Each end wall of our pallet shuttle needs a facing to the right of its centre panel, as seen from outside. Take x from the wall's middle and z from the vehicle's underside.

The wall is painted steel and runs on flat beyond x = 390; its upper edge, at z = 180, is rounded by 6. The centre panel is 3 mm thick, and its edge is an arc through (145, 175), (174, 121) and (189, 64). A rubber bumper lies across both panels, between z = 114 and 134, and is drawn on by two M4 screws at (200, 127) and (300, 127). A distance sensor looks out through a 51 x 25 opening centred at (232, 153). A 22 mm push button sits at (225, 97).

It carries no load beyond the bumper's clamping and gets wiped clean. Two go on each shuttle, 600 a year.

This is a facing with holes, so flat black ABS sheet is enough: it is coloured through and needs no paint. At 600 a year a router cuts it with a stock 3 mm cutter and no tool of its own. A laser won't do: it melts the edges of ABS and drives hydrogen cyanide out of it.

The thickness is settled by the bumper, which bridges the joint between the two panels. Both must stand equally proud, so this one is 3 mm as well.

The inner edge repeats the centre panel's arc, moved sideways by 4. As the arc leans, the joint narrows from 4.0 at the bottom to 3.3 at the top, which still hides small errors in placing. The outer edge runs from x = 388 at the top through 373 to 355 at the bottom, with a radius of 30 at the lower corner.

The sensor's window matches the wall's opening at 51 x 25. The button gets a 22.3 hole, and the bumper's screws 4.5 holes. The panel is bonded to the wall, and those screws clamp it too.

The model, in OpenSCAD:

```openscad
// Right wing panel. The brief's z is y here; the model's z points out from the wall, whose face is z = 0.

$fn = 96;

SHEET = 3;
PANEL_TOP = 175;
PANEL_EDGE = [[145, PANEL_TOP], [174, 121], [189, 64]];  // arc down the side of the centre panel
PANEL_GAP = 4;
WING = [[388, PANEL_TOP], [373, 125, 300], [355, 80, 30]];  // x, y, corner radius
BUTTON_HOLE = 22.3;
RESET_AT = [225, 97];
EYE_X = 232;
EYE_Z = 153;
EYE_WINDOW = [51, 25];
EYE_CORNER = 2;
BUMPER_CORE_AT = [250, 127];
BUMPER_PITCH = 100;
BUMPER_SCREWS = [for (way = [-1, 1]) BUMPER_CORE_AT + [way * BUMPER_PITCH / 2, 0]];
CLEAR_M4 = 4.5;  // clearance hole
ARC_STEPS = 48;
side = 1;  // 1 right, -1 left
eps = 0.01;

edge = [for (p = PANEL_EDGE) p + [PANEL_GAP, 0]];

function unit(v) = v / norm(v);

// centre of the circle through three points
function circle_centre(p, q, s) =
    let (b = q - p, c = s - p, d = 2 * (b.x * c.y - b.y * c.x))
    p + [c.y * (b * b) - b.y * (c * c), b.x * (c * c) - c.x * (b * b)] / d;

// points along the shorter arc about c, from p to q
function arc(c, p, q) =
    let (
        r = norm(p - c),
        start = atan2(p.y - c.y, p.x - c.x),
        end = atan2(q.y - c.y, q.x - c.x),
        sweep = (end - start + 540) % 360 - 180
    )
    [for (i = [0:ARC_STEPS])
        let (a = start + sweep * i / ARC_STEPS)
        c + r * [cos(a), sin(a)]];

// corner p, between its neighbours a and b, rounded to radius r
function rounded_corner(a, p, b, r) =
    let (
        u = unit(a - p),
        v = unit(b - p),
        half = acos(u * v) / 2,
        reach = r / tan(half)
    )
    arc(p + unit(u + v) * r / sin(half), p + u * reach, p + v * reach);

module outline() {
    corners = concat([for (p = WING) [p.x, p.y]], [edge[2]]);
    polygon(concat(
        arc(circle_centre(edge[0], edge[1], edge[2]), edge[2], edge[0]),
        [corners[0]],
        [for (i = [1:len(WING) - 1])
            each rounded_corner(corners[i - 1], corners[i], corners[i + 1], WING[i][2])]
    ));
}

module eye_window() {
    translate([EYE_X, EYE_Z])
        offset(r = EYE_CORNER)
            square(EYE_WINDOW - 2 * [EYE_CORNER, EYE_CORNER], center = true);
}

module wing() {
    difference() {
        linear_extrude(height = SHEET)
            outline();

        translate([0, 0, -eps])
            linear_extrude(height = SHEET + 2 * eps) {
                eye_window();
                for (at = BUMPER_SCREWS)
                    translate(at)
                        circle(d = CLEAR_M4);
                if (side > 0)
                    translate(RESET_AT)
                        circle(d = BUTTON_HOLE);
            }
    }
}

mirror([side < 0 ? 1 : 0, 0, 0])
    wing();
```
